Two identical posts, one turned half round, hold a desktop robot's cross beam 337 mm above their feet. Measured from the base's upright pad (x outward, y along the pad from its bolts' middle, z from the foot, mm), four M8 bolts enter the pad at y ±25, z 14 and 89, and two 6 mm dowels stand 14 out of it at y ±25, z 52. The beam takes M6 screws at x 17, y ±25 and a 4 mm dowel at x 10, y -25. A cable bundle enters through a 22 mm grommet at y 0, z 45, whose 24.3 mm collar stands 1.2 out of the pad, and leaves at the top within x 11 to 28, y -16 to 9. A foot plate needs M3 threads at x 4.5 and 28.5, y ±40.5, and users hang accessories on M4 square nuts at any height, in lines 50 apart. When the head hits its stop, each post takes 1.05 kN along x at the top. There is room for 45 x 110; 2,400 a year.

Cable way, nut slots and outline all run the full height, so an extrusion gives them at once: 6063-T6, 33 x 92 mm, milled square at both ends and anodised. A 24 x 32 mm channel in the middle takes the cables, which enter through a 25 mm hole.

T-slots for the nuts lie at y = ±25 on both broad faces, in line with the bolts. Sunk 9 mm, past the slot's floor at 6.2, the bolt heads would find a full seat but block the outer slots: a nut slid down from the top would stop at z 100. They are therefore sunk 14.5 mm. An M8 head is 8 high, so it ends 0.3 under the slot's floor, and nuts slide past it or are laid in through its 14 mm bore at any time. The pad's designer is asked for M8 x 35 bolts, which enter the pad by 16.5 mm. Within about 10 mm of a bolt the bore cuts the slot's lips away and no nut holds, so "any height" is still missed up to z 24 and from 79 to 99. Bolts and nuts share their lines; whether these gaps will do, or the pad's bolts are to move, is the lead engineer's choice. The blow at the top tips the post about its foot: 1,050 x 337 / 89 is 4 kN, or 2 kN for each upper M8 even without the lower pair.

Two round dowel holes would jam on a small error in spacing. One is a reamed hole; the other is a slot, 1 mm longer than wide, pointing at the first. Both are 15 mm deep, because the dowels bear only behind the T-slot, along about 7 mm.

The model, in build123d:

```python
"""Column. Origin in the middle of its foot, x outward: the pad's face, the brief's x 0, is at x = -16.5 here."""

from typing import NamedTuple
from build123d import *

UP = (0, 0, 1)
DOWN = (0, 0, -1)
RIGHT = (1, 0, 0)
LEFT = (-1, 0, 0)
BACK = (0, 1, 0)
PITCH = {3: 0.5, 4: 0.7, 5: 0.8, 6: 1.0, 8: 1.25}
CLEAR = {3: 3.4, 4: 4.5, 5: 5.5, 6: 6.6, 8: 9.0}
DRILL_POINT = 0.3  # length of a drill's point, in diameters
PIN_SLOT_WAY = 1


class Holes(NamedTuple):
    """A pattern of like holes: their mouths, the way into the piece, and their sizes."""

    at: list
    along: tuple
    d: float
    depth: float
    how: str = "drill"
    blind: bool = False
    seat: tuple = ()  # counterbore: diameter, depth
    sink: float = 0  # countersink: diameter

    @property
    def pilot(self):
        """Diameter and depth of the drilling that comes before a tap or reamer."""
        if self.how == "tap":
            return round(self.d - PITCH[self.d] + 0.01, 1), self.depth + 3 * PITCH[self.d] * self.blind
        if self.how == "ream":
            return self.d - 0.2, self.depth + 1.0 * self.blind
        return self.d, self.depth

    def places(self, inward=0.0):
        """Where the screws or pins of these holes stand, so far in from the mouths."""
        way = Vector(self.along)
        return [Plane(Vector(p) + way * inward, z_dir=-way).location for p in self.at]

    def heads(self):
        return self.places(self.seat[1] if self.seat else 0)


def tapped(at, along, d, depth, blind=True):
    return Holes(at, along, d, depth, "tap", blind)


def reamed(at, along, d, depth, blind=True):
    return Holes(at, along, d, depth, "ream", blind)


def cut_holes(table):
    """Drills a table of hole patterns into the part that is being built."""
    cutters = []
    for holes in table.values():
        r, (core, deep) = holes.d / 2, holes.pilot
        mouth = [(r, 0)]
        if holes.seat:
            mouth = [(holes.seat[0] / 2, 0), (holes.seat[0] / 2, -holes.seat[1]), (r, -holes.seat[1])]
        if holes.sink:
            mouth = [(holes.sink / 2, 0), (r, r - holes.sink / 2)]
        step = [(core / 2, -holes.depth), (core / 2, -deep)] if deep > holes.depth else []
        tip = (0, -deep - DRILL_POINT * core * holes.blind)
        cutter = Solid.revolve(Plane.XZ * outline([(0, 0), *mouth, (r, -holes.depth), *step, tip]), 360, Axis.Z)
        cutters += [cutter.moved(place) for place in holes.places()]
    add(cutters, mode=Mode.SUBTRACT)


class PinSlot(NamedTuple):
    """Takes the second of two dowels: H7 across its flanks, which point at the first dowel's reamed hole."""

    at: tuple
    along: tuple
    lengthwise: tuple
    d: float
    depth: float


def cut_pin_slot(slot):
    """Cuts a dowel's slot into the part that is being built."""
    with BuildSketch(Plane(slot.at, x_dir=slot.lengthwise, z_dir=slot.along), mode=Mode.PRIVATE) as mouth:
        SlotCenterToCenter(PIN_SLOT_WAY, slot.d)
    extrude(mouth.sketch, slot.depth, dir=slot.along, mode=Mode.SUBTRACT)


def outline(corners):
    """A face through corners (u, v), rounded where a corner is (u, v, radius)."""
    with BuildSketch(mode=Mode.PRIVATE) as sketch:
        add(Face(Wire.make_polygon([c[:2] for c in corners])))
        for u, v, *radius in corners:
            if radius:
                fillet(sketch.vertices().sort_by_distance((u, v, 0))[0], radius[0])
    face = sketch.face()
    return face if face.normal_at().Z > 0 else -face


def both_sides(half):
    """The corners of a symmetric outline, from those of its right half."""
    return [*half, *[(-u, *rest) for u, *rest in reversed(half)]]


def grid(xs, ys, zs):
    listed = lambda v: v if isinstance(v, (list, tuple)) else [v]
    return [(x, y, z) for x in listed(xs) for y in listed(ys) for z in listed(zs)]


def pair(offset, middle=0):
    return [middle - offset, middle + offset]


SLOT_MOUTH, SLOT_LIP, SLOT_WIDTH, SLOT_DEPTH = 5.2, 2.0, 9.0, 6.2  # T-slot for M4 nuts


def t_slot():
    """A T-slot that opens at v = 0 and runs down into the profile."""
    return outline(both_sides([(SLOT_MOUTH / 2, 0), (SLOT_MOUTH / 2, -SLOT_LIP), (SLOT_WIDTH / 2, -SLOT_LIP), (SLOT_WIDTH / 2, -SLOT_DEPTH, 0.5)]))


COLUMN_W, COLUMN_D, COLUMN_L, COLUMN_CORNER = 33, 92, 337, 5
COLUMN_SLOTS, COLUMN_BOLTS, COLUMN_PIN = 25, (14, 89), 52
HARNESS_Z = 45
HARNESS_D = 22
BAND_HALF, BAND_SINK = 12.5, 1
COLUMN_CAP_SCREWS = (12, 40.5)
BEAM_BOLT_OFFSET = 0.5
COLUMN_PIN_DEPTH = 15
BEAM_PIN = (-6.5, -COLUMN_SLOTS)  # a dowel in each column's top; the two line the beam up with x
COLUMN_HOLES = {
    "bolts": Holes(grid(COLUMN_W / 2, pair(COLUMN_SLOTS), COLUMN_BOLTS), LEFT, CLEAR[8], COLUMN_W, seat=(14, 14.5)),  # the heads lie under the slots' floor, so that nuts slide past
    "pin": reamed([(-COLUMN_W / 2, -COLUMN_SLOTS, COLUMN_PIN)], RIGHT, 6, COLUMN_PIN_DEPTH),
    "harness": Holes([(-COLUMN_W / 2, 0, HARNESS_Z)], RIGHT, HARNESS_D + 3, 6),
    "beam": tapped(grid(BEAM_BOLT_OFFSET, pair(COLUMN_SLOTS), COLUMN_L), DOWN, 6, 16),
    "beam pin": reamed([(*BEAM_PIN, COLUMN_L)], DOWN, 4, 6),
    "cap": tapped(grid(*map(pair, COLUMN_CAP_SCREWS), 0), UP, 3, 7),
}
COLUMN_PIN_SLOT = PinSlot((-COLUMN_W / 2, COLUMN_SLOTS, COLUMN_PIN), RIGHT, BACK, 6, COLUMN_PIN_DEPTH)


def column_section():
    with BuildSketch(mode=Mode.PRIVATE) as section:
        RectangleRounded(COLUMN_W, COLUMN_D, COLUMN_CORNER)
        for side in (-1, 1):
            with Locations((side * COLUMN_W / 2, 0)):
                Rectangle(2 * BAND_SINK, 2 * BAND_HALF, mode=Mode.SUBTRACT)
            for y in pair(COLUMN_SLOTS):
                add(Pos(side * COLUMN_W / 2, y) * Rot(0, 0, -side * 90) * t_slot(), mode=Mode.SUBTRACT)
        RectangleRounded(24, 32, 3, mode=Mode.SUBTRACT)  # the harness's way
        with Locations(*[(0, y) for y in pair(38)]):
            RectangleRounded(15, 9, 2, mode=Mode.SUBTRACT)
    return section.face()


with BuildPart() as column:
    extrude(column_section(), COLUMN_L)
    cut_holes(COLUMN_HOLES)
    cut_pin_slot(COLUMN_PIN_SLOT)

result = column.part
```
